- Job: clamp a support bar against the underside of a turntable's head, from inside the bar. The head has eight such places.
- Bar: square steel tube, 30 x 30 x 3 mm, with an 8.5 mm slot in its end. The slot lies against the head, and the screws pass through it.
- Clamp screw: M8 from above. It reaches 10.5 mm below the head's underside, including a 0.8 mm point. This is the datum.
- A second M8 screw can lock the bar, 21 mm further out on the same line.
- The bar's inner end bears on the head 28.5 mm inside the clamp screw. In the worst case one bar takes a tilting moment of 200 N m, which pulls on that screw with up to 7 kN.
- It must slide into the bar with the screw loose.
- 480 a year, indoors.

The key is a long nut that spans the slot from inside. It is laser-cut from 8 mm S235, tapped and chamfered round its top, which suits a flat part with two holes.

The screw alone would allow a thinner key. Below the bar's 3 mm wall, 10.5 - 0.8 - 3 = 6.7 mm of full thread is left, which fills 6.7 mm of the key's 8 mm. At 7 kN the key's thread sees about 7,000/147 mm² = 48 MPa in shear, well within mild steel.

The key is 20 mm wide, so it overlaps the 8.5 mm slot by 5.75 mm on each side and still slides easily in the 24 mm inside of the tube, with 2 mm free on each side. It is 49 mm long, from 13.5 mm inside the clamp screw to 35.5 mm outside it. That covers both screws and spreads the clamp along the slot. Corners of R3 help it enter the tube. Its upper edge is chamfered by 0.5 mm all round for the tube's rounded inside corners, so the chamfered side faces the head.

Width and thickness come from the worst case. The clamp screw sits 13.5 mm from the key's inner end, so its pull is balanced over only about 27 mm of the slot. With a key 12 mm wide and 6 mm thick, each lip of the slot takes 3.5 kN at 6 mm from the tube's side wall: 3,500 x 6/(27 x 3²/6) = 519 MPa in bending, where an S235 tube yields at 235 MPa. Such a key itself fares worse. Only 4 mm of its width is left beside the screw's hole, and spreading the pull over those 27 mm bends it lengthwise: 7,000 x 27/8/(4 x 6²/6) = 984 MPa. At 20 mm wide, the key bears 2.5 mm from the side wall and, inside its chamfer, over 26 mm of the slot. The lip then sees 3,500 x 2.5/(26 x 3²/6) = 224 MPa, just within the tube's yield. The key, 8 mm thick and with 12 mm left beside the hole, sees 7,000 x 26/8/(12 x 8²/6) = 178 MPa lengthwise and 3,500 x 9.5/(18 x 8²/6) = 173 MPa across.

The part in FreeCAD (millimetres):

```python
"""Bar key. The origin is at its clamp screw, which stands 10.5 below the head's underside and so fills 6.7 of the key's thread under the bar's wall.
The key lies inside the support bar, an accessory: a 30 x 30 x 3 steel tube with an 8.5 slot in its end"""

import FreeCAD as App
import Part
from FreeCAD import Vector

CLAMP_R = 68.5
LOCK_R = 89.5
BAR_KEY_W, BAR_KEY_T, BAR_KEY_FROM, BAR_KEY_TO = 20, 8, 55, 104  # so wide that it bears near the bar's side walls
BAR_KEY_EDGE = 0.5  # chamfer round the top, for the bar's rounded inside corners

key = Part.makeBox(BAR_KEY_TO - BAR_KEY_FROM, BAR_KEY_W, BAR_KEY_T, Vector(BAR_KEY_FROM - CLAMP_R, -BAR_KEY_W / 2, 0))
key = key.makeFillet(3, [e for e in key.Edges if abs(e.CenterOfMass.z - BAR_KEY_T / 2) < 0.01])
key = key.makeChamfer(BAR_KEY_EDGE, [e for e in key.Edges if e.CenterOfMass.z > BAR_KEY_T - 0.01])
for x in (0, LOCK_R - CLAMP_R):
    key = key.cut(Part.makeCylinder(8 / 2, BAR_KEY_T + 2, Vector(x, 0, -1)))

result = key
Part.show(result)
```
